The carrier's operator column has an upright lower shell and, above a knee, a part that leans back 15 degrees and holds the touchscreen. Design that upper part; 200 a year.

Datum is the knee at the column's front face, z up along the lean. The shell below is 1.5 mm sheet, 270 mm wide and 55.5 mm deep, with 15 mm front corners, and is welded to yours with a flush joint. The screen's body is 191 x 137 mm and reaches 30 mm in; a flat frame of 236 x 168 mm surrounds it on the face. A clamp 202 mm wide goes in behind the screen from the back.

A removable back panel has M4 fixing points at 119 mm either side, z = 150. A flat cap of 1.5 mm closes the top. A shelf rail crosses above, its underside 190 mm vertically over the knee. People lean on the screen with up to 200 N.

To meet the shell flush, the head repeats its section: 270 x 55.5 mm in 1.5 mm DC01, laser-cut, with the back returns bent on the brake and the 15 mm front corners formed there too, with a radius punch.

The rail above sets the length. At 194 mm along the lean the head rises 187 mm, and the cap brings it to 189, just under the rail.

The foot is cut at about 7.5 degrees, half the lean, so both sections match at the knee. A 0.35 mm gap at the face, closing toward the back, lets the weld in where it is dressed.

The screen opening is 192 x 138 mm, centred at z = 97. The face is flat for 240 mm between its corners, so the 236 mm frame lies down fully.

At the back, 28 mm returns stiffen the open side and hold two clinch nuts. They leave 214 mm between them, enough for the 202 mm clamp to pass.

The part in OpenSCAD (millimetres):

```openscad
// Column head.

$fn = 96;
eps = 0.01;

SIDES = [-1, 1];  // left and right
SHEET = 1.5;
CLINCH_HOLE = 5.4;
COLUMN_W = 270;
COLUMN_D = 55.5;
COLUMN_R = 15;
COLUMN_RETURN = 28;
LEAN = 15;
HEAD_L = 194;
MITRE = tan(LEAN / 2);
KNEE_GAP = 0.35;  // the weld's root gap at the face; it closes toward the back
KNEE_CUT = MITRE - KNEE_GAP / 2 / COLUMN_D;
SCREEN_AT = 97;
SCREEN_HOLE = [192, 138];
SCREEN_R = 2;
COLUMN_SCREW_Y = 119;
HEAD_SCREW_AT = 150;

// The column's closed outline, moved inward by inset.
module column_outline(inset = 0) {
    back_r = 2 * SHEET;
    hull()
        for (side = SIDES) {
            translate([COLUMN_R, side * (COLUMN_W / 2 - COLUMN_R)])
                circle(COLUMN_R - inset);
            translate([COLUMN_D - back_r, side * (COLUMN_W / 2 - back_r)])
                circle(back_r - inset);
        }
}

module column_section() {
    tip = COLUMN_W / 2 - COLUMN_RETURN;
    difference() {
        column_outline();
        column_outline(SHEET);
        translate([COLUMN_D - 2 * SHEET, -tip])
            square([2 * SHEET + eps, 2 * tip]);
    }
}

// Everything below the mitred foot.
module knee_cut() {
    low = -1;
    high = COLUMN_D + 1;
    rotate([90, 0, 0])
        linear_extrude(COLUMN_W + 2, center = true)
            polygon([
                [low, -1],
                [high, -1],
                [high, KNEE_GAP / 2 + KNEE_CUT * high],
                [low, KNEE_GAP / 2 + KNEE_CUT * low]
            ]);
}

module screen_hole() {
    translate([-eps, 0, SCREEN_AT])
        rotate([90, 0, 90])
            linear_extrude(SHEET + 2 * eps)
                offset(r = SCREEN_R)
                    square(SCREEN_HOLE - 2 * [SCREEN_R, SCREEN_R], center = true);
}

module screw_holes() {
    for (side = SIDES)
        translate([COLUMN_D - SHEET - eps, side * COLUMN_SCREW_Y, HEAD_SCREW_AT])
            rotate([90, 0, 90])
                cylinder(d = CLINCH_HOLE, h = SHEET + 2 * eps);
}

difference() {
    linear_extrude(HEAD_L) column_section();
    knee_cut();
    screen_hole();
    screw_holes();
}
```
